The skeleton in the base of a 9 kg indoor robot; 2,000 a year. Datum in mm: floor z = 0, middle x = 0, front is -y. Its underside lies at z = 88.

- Drives, M4 from below: x = ±86 and ±102, y = -96 and -44. Their wheels, 100 x 20, turn at x = ±131, y = -70, z = 50.
- Tail bar below, tapped M4: (±110, 133), (±46, 142).
- Belly tray and battery, M4 from below: (±92, -113), (±126, 92); (±85, 62).
- Struts, 14 square, against x = ±162 at y = 4: M4 at z = 112 and 138, 3 mm pins at z = 100 and 150. Each brings 4 N m fore and aft, or 100 N down.
- Shells, M3 along y at z = 111: (±95, -143), free to move 2 mm vertically, and (±60, 178).
- Board, 140 x 104, centred on (0, 76): M3, 4.5 from its edges.
- Deck support, M4: (±58, 0). Floor sensors, M3: (±58, -129), (±51, -117).
- Leads pass at (0, -70), (0, -113), (±118, 45). Those of the belly tray's rear panel rise between x = ±47, behind y = 157.

Nearly every interface is a screw in one plane or in a wall square to it, so one folded sheet does the job. I take 2 mm DC01, laser-cut, folded and zinc-plated.

The sides fold up into cheeks that reach z = 158 at the struts. A strut's 4 N m becomes 4 / 0.05 = 80 N on each of two pins 50 mm apart, in the cheek's own plane. The cheeks run back as low flanges to y = 104 and stiffen the plate.

The wheels stand above the plate, so its nose narrows to x = ±112, 9 mm inside them.

Screws from below meet pressed-in nuts in 5.4 mm holes, because nobody can hold a nut up there. Four 16 mm tabs take the shells. The front ones have slots with 2.3 mm of travel up and down. The lead holes are 30 mm, for rubber grommets.

CAD program (CadQuery, mm):

```python
"""Chassis. A plate with two cheeks for the stiffeners and four tabs for the shells. The wheels stand up beside its nose."""

import math

import cadquery as cq

NOSE_SCREW, TAIL_SCREW, SKIRT_SCREW_Z = (95, -143), (60, 178), 111  # (x, y)
NOSE_SLOT_W = 3.6
SKIRT_FLOAT = 2.3
SCREW_HOLE_D = 3.2
TUB_POSTS = [(92, -113), (-92, -113), (126, 92), (-126, 92)]
RANGER_AT = (66, -143)
RANGER_TURN = 30
RANGER_SCREWS = (16, 30)
SHEET = 2
CHASSIS_Z, CHASSIS_SIDE, CHASSIS_CHEEK_Y, CHASSIS_CHEEK_TOP = 88, 162, (-32, 104), 158  # the cheeks run back as low flanges and end ahead of the tail bar
GROMMETS, GROMMET_HOLE = [(0, -70), (0, -113), (118, 45), (-118, 45)], 30
CHASSIS_CORNER, CHASSIS_NOTCH, TAB_W = [(152, 112), (122, 153), (99, 168.5), (85, 170)], (150, 12), 16  # the notch for the rear panel's leads: its edge and its corners
M4_HOLE = 4.5
M4_CLINCH = 5.4
M3_CLINCH = 4.2
AXLE_Y = -70
WHEEL_SLOT_X = 112
BRACKET_SCREWS = [(86, 26), (102, 26), (86, -26), (102, -26)]
TAIL_BRIDGE_SCREWS = [(110, 133), (-110, 133), (46, 142), (-46, 142)]
DECK_STUD_X = 58
BATTERY_Y = 62
CRADLE_SCREW_X = 85
TUBE = 14
TUBE_Y = 4
TUBE_BOLT_Z = (112, 138)
TUBE_PIN_Z = (100, 150)
PIN_D = 3
BOARD_HOLE_INSET = 4.5
BASE_BOARD = (140, 104)
BASE_BOARD_Y = 76
CHASSIS_TOP = CHASSIS_Z + SHEET
X, Y, Z = cq.Vector(1, 0, 0), cq.Vector(0, 1, 0), cq.Vector(0, 0, 1)
SIDES = (1, -1)


def corner_holes(size, at=(0, 0)):
    return [(at[0] + sx * (size[0] / 2 - BOARD_HOLE_INSET), at[1] + sy * (size[1] / 2 - BOARD_HOLE_INSET)) for sx in SIDES for sy in SIDES]


def fold(at, out, up, width, thick):
    """A square bend with an inner radius of one thickness. It starts on the flat's inner face, runs out and turns up."""
    c = math.sqrt(0.5)
    return (
        cq.Workplane(cq.Plane(at, out, out.cross(up)))
        .moveTo(0, -thick)
        .threePointArc((2 * thick * c, thick - 2 * thick * c), (2 * thick, thick))
        .lineTo(thick, thick)
        .threePointArc((thick * c, thick - thick * c), (0, 0))
        .close()
        .extrude(width / 2, both=True)
    )


def bracket_screws():
    return [(hand * x, AXLE_Y + y) for hand in SIDES for x, y in BRACKET_SCREWS]


DECK_STUDS = [(hand * DECK_STUD_X, 0) for hand in SIDES]
turn = math.radians(RANGER_TURN)
RANGER_HOLES = [(hand * (RANGER_AT[0] - back * math.sin(turn)), RANGER_AT[1] + back * math.cos(turn)) for hand in SIDES for back in RANGER_SCREWS]
CRADLE_SCREWS = [(hand * CRADLE_SCREW_X, BATTERY_Y) for hand in SIDES]
CHASSIS_NUTS = bracket_screws() + CRADLE_SCREWS + TUB_POSTS

side, rise, (front, back) = CHASSIS_SIDE - 2 * SHEET, CHASSIS_TOP + SHEET, CHASSIS_CHEEK_Y
nose, tail, notch = NOSE_SCREW[1] + 2 * SHEET, TAIL_SCREW[1] - 2 * SHEET, TAIL_SCREW[0] - TAB_W / 2

half = [(NOSE_SCREW[0] - TAB_W / 2, nose + 4), (NOSE_SCREW[0] - TAB_W / 2, nose), (NOSE_SCREW[0] + TAB_W / 2, nose), (NOSE_SCREW[0] + TAB_W / 2, nose + 4), (WHEEL_SLOT_X, nose + 12),
        (WHEEL_SLOT_X, front), (side, front), (side, back), (side - 6, back), *CHASSIS_CORNER,
        (TAIL_SCREW[0] + TAB_W / 2, tail - 4), (TAIL_SCREW[0] + TAB_W / 2, tail), (notch, tail), (notch, sum(CHASSIS_NOTCH)), (notch - CHASSIS_NOTCH[1], CHASSIS_NOTCH[0])]
plate = (
    cq.Workplane("XY", origin=(0, 0, CHASSIS_Z))
    .polyline(half + [(-x, y) for x, y in half[::-1]])
    .close()
    .extrude(SHEET)
    .edges("|Z")
    .filter(lambda e: abs(e.Center().x) < side - 1 and nose + 1 < e.Center().y < tail - 1)
    .fillet(2)
    .faces(">Z")
    .workplane(origin=(0, 0, CHASSIS_TOP))
    .pushPoints(GROMMETS).hole(GROMMET_HOLE)
    .pushPoints(CHASSIS_NUTS).hole(M4_CLINCH)
    .pushPoints(TAIL_BRIDGE_SCREWS).hole(M4_HOLE)
    .pushPoints(RANGER_HOLES).hole(SCREW_HOLE_D)
    .pushPoints(DECK_STUDS).hole(4)
    .pushPoints(corner_holes(BASE_BOARD, (0, BASE_BOARD_Y))).hole(M3_CLINCH)
)

cheek = (
    cq.Workplane("YZ", origin=(CHASSIS_SIDE - SHEET, 0, 0))
    .polyline([(front, rise), (back, rise), (back, rise + 6), (TUBE_Y + 3 * TUBE, rise + 18), (TUBE_Y + TUBE, CHASSIS_CHEEK_TOP), (TUBE_Y - TUBE, CHASSIS_CHEEK_TOP), (front, rise + 14)])
    .close()
    .extrude(SHEET)
    .edges("|X")
    .filter(lambda e: e.Center().z > rise + 1)
    .fillet(4)
    .faces(">X")
    .workplane(origin=(CHASSIS_SIDE, 0, 0))
    .pushPoints([(TUBE_Y, z) for z in TUBE_BOLT_Z]).hole(M4_CLINCH)
    .pushPoints([(TUBE_Y, z) for z in TUBE_PIN_Z]).hole(PIN_D)
)
flanges = [fold((side, (front + back) / 2, CHASSIS_TOP), X, Z, back - front, SHEET).union(cheek)]

for (x, y), way in ((NOSE_SCREW, -1), (TAIL_SCREW, 1)):
    tab = (
        cq.Workplane("XZ", origin=(x, y - way * SHEET / 2, SKIRT_SCREW_Z))
        .moveTo(-TAB_W / 2, rise - SKIRT_SCREW_Z)
        .lineTo(TAB_W / 2, rise - SKIRT_SCREW_Z)
        .lineTo(TAB_W / 2, 0)
        .threePointArc((0, TAB_W / 2), (-TAB_W / 2, 0))
        .close()
        .moveTo(0, 0)
    )
    if way < 0:
        tab = tab.slot2D(2 * SKIRT_FLOAT + NOSE_SLOT_W, NOSE_SLOT_W, 90)
    else:
        tab = tab.circle(M3_CLINCH / 2)
    tab = tab.extrude(SHEET / 2, both=True)
    flanges.append(fold((x, y - way * 2 * SHEET, CHASSIS_TOP), Y * way, Z, TAB_W, SHEET).union(tab))

chassis = plate
for flange in flanges:
    chassis = chassis.union(flange).union(flange.mirror("YZ"))

result = chassis
```
